- Job: the left front leg of a 17 kg drone that lands vertically. It must spring, then return to shape.
- Datum: on the aircraft's centreline, at the underside of the beam that holds the leg; x forward, y outboard, z up, in mm.
- The beam is 8 thick and reaches out to y 75. Two M5 countersunk screws, 16 long, come down through it at y 24 and 56.
- The leg leaves the fuselage through an opening from y 80 to 109 and 33 long, centred on x 0. The skin there runs from z -14 at the inner edge to z 3 at the outer.
- The ground lies at z -195. The foot should stand 180 to 220 outboard and 25 to 50 forward.
- Load: 480 N upward at the foot in a firm landing.
- Outdoors, on grass and gravel.
- 120 a year, and as many right-hand ones.

A leg that is its own spring needs no moving parts, so I cut it from 8 mm 7075-T6 plate and roll one bend. This alloy's high yield lets a thin section flex a long way.

The highest bending moment is where the bend begins, 132 mm inboard of the foot. A section 28 x 8 mm has a modulus of 299 mm³, so 480 N gives 212 MPa. Yield comes near 1,100 N.

The bend turns 68° on an inside radius of 78 mm. That stretches the outer face by about 4 / 82 = 5%, which the hard plate can take, and brings the leg through the skin's opening. The straight blade below rakes 36 mm forward and tapers to 20 mm at the foot, where the moment is small. Its corners are rounded to 7 mm.

Both holes are tapped M5 through the full 8 mm, so no nuts sit under the leg.

CAD program (CadQuery, mm):

```python
"""Left leg."""

import math

import cadquery as cq

LEFT = 1
LEG_THICK = 8
LEG_TAB = (14, 66)
LEG_RADIUS = 78
LEG_ANGLE = 68
LEG_LENGTH, LEG_RAKE, LEG_WIDTH, LEG_FOOT = 149.7, 36, 28, 20
LEG_SCREWS = (24, 56)


def handed(shape, side):
    return shape if side == LEFT else shape.mirror("XZ")


def leg_blade():
    """The straight part of a leg: x across it, y from the end of the bend to the foot."""
    points = [
        (-LEG_WIDTH / 2, 0),
        (LEG_WIDTH / 2, 0),
        (LEG_RAKE + LEG_FOOT / 2, LEG_LENGTH),
        (LEG_RAKE - LEG_FOOT / 2, LEG_LENGTH),
        (-LEG_WIDTH / 2, 0),
    ]
    return cq.Sketch().polygon(points).vertices(">Y").fillet(7)


side = LEFT

tab = (
    cq.Workplane("XY")
    .box(LEG_WIDTH, LEG_TAB[1] - LEG_TAB[0], LEG_THICK, centered=(True, False, False))
    .translate((0, LEG_TAB[0], -LEG_THICK))
)

bend_z = -LEG_THICK - LEG_RADIUS
bend = (
    cq.Workplane("XZ", origin=(0, LEG_TAB[1], 0))
    .center(0, -LEG_THICK / 2)
    .rect(LEG_WIDTH, LEG_THICK)
    .revolve(LEG_ANGLE, (0, bend_z + LEG_THICK / 2), (-1, bend_z + LEG_THICK / 2))
)

sin_a, cos_a = math.sin(math.radians(LEG_ANGLE)), math.cos(math.radians(LEG_ANGLE))
blade_plane = cq.Plane(
    origin=(0, LEG_TAB[1] + LEG_RADIUS * sin_a, bend_z + LEG_RADIUS * cos_a),
    xDir=(1, 0, 0),
    normal=(0, sin_a, cos_a),
)
blade = cq.Workplane(blade_plane).placeSketch(leg_blade()).extrude(LEG_THICK)

leg = (
    tab.union(bend)
    .union(blade)
    .copyWorkplane(cq.Workplane("XY"))
    .pushPoints([(0, y) for y in LEG_SCREWS])
    .hole(5, 20)  # tapped M5
)

result = handed(leg, side)
```
